Two conduits enter a box with their connectors already fitted, so the plate that holds them comes as two halves meeting on the line of the conduits; this is one half, and 400 are needed a year for 200 boxes. From the centre of the smaller conduit, with y away from the joint, the connectors need holes of 22 at x = 0 and 39 at x = 50, a neighbouring plate butts at x = −30, and the foam seal, 1.5 mm thick when free, ends at x = 90, y = 30. The box has a 55 mm window round the larger conduit, and M4 inserts with heads 1 mm high at (85, 5), (85, 25) and (−25, 25). The half shares 20 N of hanging conduit, must be earthed, and lives in oil mist.

Flat 1.5 mm DC01 with no bend or countersink works either way up, so one laser-cut piece turned over makes both halves.

It measures 119.85 × 29.85. The 0.15 mm missing at the joints is filled by some 0.07 mm of powder on each edge, so the halves butt. The half-round cuts match the 22 and 39 mm connectors. Steel 10.4 mm wide remains outside the larger one, and the plate laps the 55 mm window by 2.4 mm.

Three 4.5 mm holes take the M4 screws. The seats of their toothed washers and of the lock nuts are masked from the powder, which earths the plate. They are masked on both faces, as the other half lies turned over.

The weak spot is the 110 mm between screws. The foam is squeezed 33% at the inserts, but I estimate 22% at mid-span with the conduits hanging. That needs a test.

CAD program (CadQuery, mm):

```python
"""Long gland plate."""

import cadquery as cq

SHEET = 1.5
CLEAR_M4 = 4.5  # ISO 273 medium
GLAND_HALF = 30
GLAND_EDGE = 5
GLAND_GAP = 0.15  # the powder on both edges fills it, so the halves butt
GLAND_END, GLAND_JOINT = 90, -30
CONDUITS = {-60: 28, 0: 22, 50: 39}  # x: hole, for G3/4, G1/2 and 38.1 mm conduit connectors


def gland_screws(end):
    """The three screws of the half plate that reaches from the joint to x = end."""
    inward = GLAND_EDGE if end < GLAND_JOINT else -GLAND_EDGE
    outer = GLAND_HALF - GLAND_EDGE
    return [(end + inward, GLAND_EDGE), (end + inward, outer), (GLAND_JOINT - inward, outer)]


end = GLAND_END

plate = (
    cq.Workplane("XY")
    .moveTo((end + GLAND_JOINT) / 2, GLAND_HALF / 2)
    .rect(abs(end - GLAND_JOINT) - GLAND_GAP, GLAND_HALF - GLAND_GAP)
    .extrude(SHEET / 2, both=True)
)
for x, hole in CONDUITS.items():
    plate = plate.cut(cq.Workplane("XY").moveTo(x, 0).circle(hole / 2).extrude(SHEET, both=True))
plate = plate.cut(
    cq.Workplane("XY").pushPoints(gland_screws(end)).circle(CLEAR_M4 / 2).extrude(SHEET, both=True)
)

result = plate
```
